- Joins the roll and bend axes of a robot wrist and houses their mitre gears. Datum: where the two axes cross; X forward along the roll axis, Y left along the bend axis.
- Roll reducer at X = -175: 100 mm recess, 4 mm deep, ten M10 on a 128 mm circle, one 10 mm pin.
- Bearing cartridge from the rear: 77 mm across, reaching to X = -41. Its 100 mm flange, from X = -171.5 to -178.5, also centres the roll reducer; it sits on a 0.5 mm shim, with six M4 on an 88 mm circle.
- Bend reducer at Y = -56: ten M8 on a 112 mm circle, one 10 mm pin. Its 80 mm recess, 4 mm deep, must be centred.
- Bend gear's bearing, 50 x 80 x 16 mm, on the same side, from Y = -44.
- Second cartridge at Y = 46: 56 mm across, four M4 on a 71 mm circle.
- A fork swings round it, 125° each way. Stay within 62 mm of the bend axis, or 85 mm close to the right face; the arm toward the roll reducer is free of this.
- Peak torque 2,400 N m about either axis.
- Zero gauges: for the roll axis a 6 mm pin between two M5 holes, at X = -167 and 86 mm above the axis; for the bend axis an 8 mm pin from the right, at X = -133.
- Greased inside; 1,200 a year.

Two gear trains have to cross inside a body slim enough for the fork, so the walls are thin and the material must be stiff and tough. Ductile iron, sand cast on a T-shaped core, gives that. The rear tube is about 92 mm outside and 78 mm inside. The bend drive's peak of 2,400 N m stresses it with 65 MPa.

The rear flange is 15 mm thick and turned on both sides, so the ten M10 screws bed on true faces. At 43 kN each, less a tenth for settling, they hold 10 x 38.5 x 0.064 x 0.15 = 3.7 kN m by friction, against 2.4 kN m. The ten M8 at the bend reducer have no such reserve: in class 12.9, tightened to 32 kN, they keep about 28 kN and hold 10 x 28 x 0.056 x 0.15 = 2.35 kN m. The 10 mm pin bears the last 0.05 kN m, which loads it with 0.9 kN.

On the right the 80 mm bearing seat is only 12.1 mm deep. The 16 mm bearing stands out by 4 mm and centres the bend reducer in its recess, so no separate pilot is needed. The left face takes the second cartridge. A short nose in front carries the grease port. Of the two lugs on the flange, the upper takes the roll axis's zero gauge; the lower stays blank.

CAD program (CadQuery, mm):

```python
"""Wrist neck."""

import math
import cadquery as cq

ZERO_PIN = 8
SMALL_ZERO_PIN = 6
J5_ZERO = 133
STOCK = 4  # machining stock on large castings
FINE_STOCK = 2.5  # on small ones
LEAD = 0.5  # lead-in chamfer
TIGHT = 0.01  # interference of a bearing's seat (k5, N7) and of a dowel (m6)
PITCH = {4: 0.7, 5: 0.8}
CLEARANCE = {8: 9, 10: 11}
DRILL_POINT = 140
BEARING = {"6010": (50, 80, 16)}
DOWEL_D, DOWEL_L = 10, 20
CENTRE = ((0, 0),)

# Planes across the axes: sketches on X have the coordinates (y, z), on Y (z, x)
X, Y, Z = cq.Plane.named("YZ"), cq.Plane.named("ZX"), cq.Plane.named("XY")
NECK_AXIS = cq.Plane((0, 0, 0), (0, 0, 1), (1, 0, 0))


def polar(radius, angles):
    return [(radius * math.cos(math.radians(a)), radius * math.sin(math.radians(a))) for a in angles]


def ring(radius, count):
    """A bolt circle that leaves the first axis free for a dowel."""
    return polar(radius, [(k + 0.5) * 360 / count for k in range(count)])


def at(axis, height=0, points=CENTRE, way=1):
    """Places on a face across an axis; their z points out of the face, with the axis (way 1) or against it."""
    flip = cq.Location((0, 0, 0), (1, 0, 0), 0 if way > 0 else 180)
    return [axis.location * cq.Location((u, v, height)) * flip for u, v in points]


def turn(profile, axis=Z):
    """Revolves a profile of corners (radius, height) or rounded corners (radius, height, rounding) about an axis."""
    spots = [cq.Vector(p[0], p[1]) for p in profile]
    sketch = cq.Workplane(cq.Plane(axis.origin, axis.xDir, -axis.yDir)).moveTo(spots[0].x, spots[0].y)
    for k in range(1, len(spots)):
        corner = spots[k]
        if len(profile[k]) < 3:
            sketch = sketch.lineTo(corner.x, corner.y)
            continue
        a, b = (spots[k - 1] - corner).normalized(), (spots[(k + 1) % len(spots)] - corner).normalized()
        half, radius = math.acos(a.dot(b)) / 2, profile[k][2]
        crown = corner + (a + b).normalized() * (radius / math.sin(half) - radius)
        start, end = corner + a * (radius / math.tan(half)), corner + b * (radius / math.tan(half))
        sketch = sketch.lineTo(start.x, start.y).threePointArc((crown.x, crown.y), (end.x, end.y))
    return sketch.close().revolve(360, (0, 0), (0, 1))


def blend(body, feature, radius):
    """Joins a feature to the body and fillets the crease between them."""
    old = cq.Compound.makeCompound([*body.edges().vals(), *feature.edges().vals()])

    def is_crease(edge):
        return old.distance(cq.Vertex.makeVertex(*edge.positionAt(0.4).toTuple())) > 1e-3

    return body.union(feature).edges().filter(is_crease).fillet(radius)


def cutter(places, profile):
    """The room that a turned tool takes away at each of the places."""
    tool = turn(profile).solids().val()
    return cq.Compound.makeCompound([tool.moved(place) for place in places])


def face(places, d, above=STOCK):
    """A machined face, counterbore or spot face, down to the places."""
    top = above + 0.5
    return cutter(places, [(0, 0), (d / 2, 0), (d / 2, top), (0, top)])


def spigot(places, d, spigot_d, height):
    r, top = spigot_d / 2, height + 0.5
    return cutter(places, [(r, 0), (d / 2, 0), (d / 2, top), (r - LEAD - 0.5, top), (r, height - LEAD)])


def seat(places, d, depth):
    """A fitting bore with a lead-in."""
    r = d / 2
    return cutter(places, [(0, -depth), (r, -depth), (r, -LEAD), (r + LEAD + 0.2, 0.2), (0, 0.2)])


def point_length(d):
    return d / 2 / math.tan(math.radians(DRILL_POINT / 2))


def drill(places, d, depth):
    return cutter(places, [(0, -depth - point_length(d)), (d / 2, -depth), (d / 2, 0.5), (0, 0.5)])


def stepped(places, d, depth, core_d, core_depth):
    """A tapped or reamed hole with the drilled hole under it."""
    return cutter(places, [(0, -core_depth - point_length(core_d)), (core_d / 2, -core_depth),
                           (core_d / 2, -depth), (d / 2, -depth), (d / 2, 0.5), (0, 0.5)])


def ream(places, d=DOWEL_D, depth=DOWEL_L / 2 + 1):
    return stepped(places, d, depth, d - 0.3, depth + 1)


def tap(places, d, depth, pitch=0):
    pitch = pitch or PITCH[d]
    return stepped(places, d, depth, round((d - pitch) * 20) / 20, depth + 3 * pitch)


NECK_BOLTS = polar(64, [way * a for way in (1, -1) for a in (11, 34, 60, 120, 169)])
HUB_BOLTS = polar(56, [90 + way * a for way in (1, -1) for a in range(42, 107, 16)])
R4_PILOT, R4_DOWEL = 100, [(0, 64)]
R5_DOWEL = [(0, -56)]
NECK_BACK = -175
NECK_FLANGE = 15
J5_FACE = -56
HUB_FLANGE = 12
HUB_LEFT = 46
CARTRIDGE_D, CARTRIDGE_SEAT, CARTRIDGE_BOLTS, CROSS_D, CROSS_BOLTS = 77, NECK_BACK + 4, ring(44, 6), 56, ring(35.5, 4)
NECK_LUG, NECK_PLUG = 86, at(X, 54)
LUG_X = NECK_BACK + 8

# Skin of the casting
back, flange, right = NECK_BACK - FINE_STOCK, NECK_BACK + NECK_FLANGE + FINE_STOCK, J5_FACE - FINE_STOCK
hub = turn([(0, right), (67, right), (67, J5_FACE + HUB_FLANGE + 1, 3), (48.5, J5_FACE + HUB_FLANGE + 1),
            (47.5, HUB_LEFT + FINE_STOCK), (0, HUB_LEFT + FINE_STOCK)], Y)
neck = turn([(0, back), (80, back), (80, flange, 3), (49.5, flange, 3.5), (46, -90, 200), (45.5, -5), (0, -5)], NECK_AXIS)
nose = turn([(0, 30), (30, 30), (28, 52, 8), (0, 57)], X)
skin = blend(hub, neck, 1.5)
skin = blend(skin, nose, 6)
for way in (1, -1):  # two lugs; the upper one is drilled for the zero gauge
    lug = (
        cq.Workplane("YZ", origin=(NECK_BACK + 1, 0, way * (NECK_LUG - 14)))
        .rect(44, 28)
        .extrude(flange + 0.5 - (NECK_BACK + 1))
        .edges("|X").fillet(4)
        .faces(">X").edges().fillet(2)
    )
    skin = blend(skin, lug, 3)

# Cores
hub_core = turn([(0, -85), (35.5, -85), (35.5, -38), (40, -37), (40, 30, 6), (25.5, 30), (25.5, 75), (0, 75)], Y)
neck_core = turn([(0, NECK_BACK - 35), (36, NECK_BACK - 35), (36, -108), (39, -104), (39, -28), (34, -10), (0, -10)], NECK_AXIS)
part = skin.cut(hub_core.union(neck_core), clean=False)

# Neck flange and cartridge
part = (
    part
    .cut(face(at(X, NECK_BACK, way=-1), 180, FINE_STOCK))
    .cut(spigot(at(X, NECK_BACK + NECK_FLANGE), 180, 106, FINE_STOCK + 2))
    .cut(seat(at(X, NECK_BACK, way=-1), R4_PILOT, CARTRIDGE_SEAT - NECK_BACK))
    .cut(seat(at(X, CARTRIDGE_SEAT, way=-1), CARTRIDGE_D, 68))
    .cut(tap(at(X, CARTRIDGE_SEAT, CARTRIDGE_BOLTS, -1), 4, 10))
    .cut(drill(at(X, NECK_BACK, NECK_BOLTS, -1), CLEARANCE[10], NECK_FLANGE + 3))
    .cut(ream(at(X, NECK_BACK, R4_DOWEL, -1)))
)

# Grease port in the nose
part = part.cut(face(NECK_PLUG, 16)).cut(tap(NECK_PLUG, 10, 10, 1)).cut(drill(NECK_PLUG, 6, 16))

# Hub
part = (
    part
    .cut(face(at(Y, J5_FACE, way=-1), 144, FINE_STOCK))
    .cut(seat(at(Y, J5_FACE, way=-1), BEARING["6010"][1] - TIGHT, 12.1))
    .cut(seat(at(Y, J5_FACE + 12.1, way=-1), 76, 8))
    .cut(drill(at(Y, J5_FACE, HUB_BOLTS, -1), CLEARANCE[8], HUB_FLANGE + 3))
    .cut(ream(at(Y, J5_FACE, R5_DOWEL, -1)))
    .cut(face(at(Y, HUB_LEFT), 100, FINE_STOCK))
    .cut(seat(at(Y, HUB_LEFT), CROSS_D, 18))
    .cut(tap(at(Y, HUB_LEFT, CROSS_BOLTS), 4, 9))
    .cut(face(at(Y, J5_FACE + HUB_FLANGE, HUB_BOLTS), 14, FINE_STOCK))
)

# Zero holes and the holes of the zero gauge
part = (
    part
    .cut(ream(at(Y, -49, [(0, -J5_ZERO)], -1), ZERO_PIN, 5))
    .cut(ream(at(Z, NECK_LUG, [(LUG_X, 0)]), SMALL_ZERO_PIN, 8))
    .cut(tap(at(Z, NECK_LUG, [(LUG_X, -13), (LUG_X, 13)]), 5, 8))
)

result = part
```
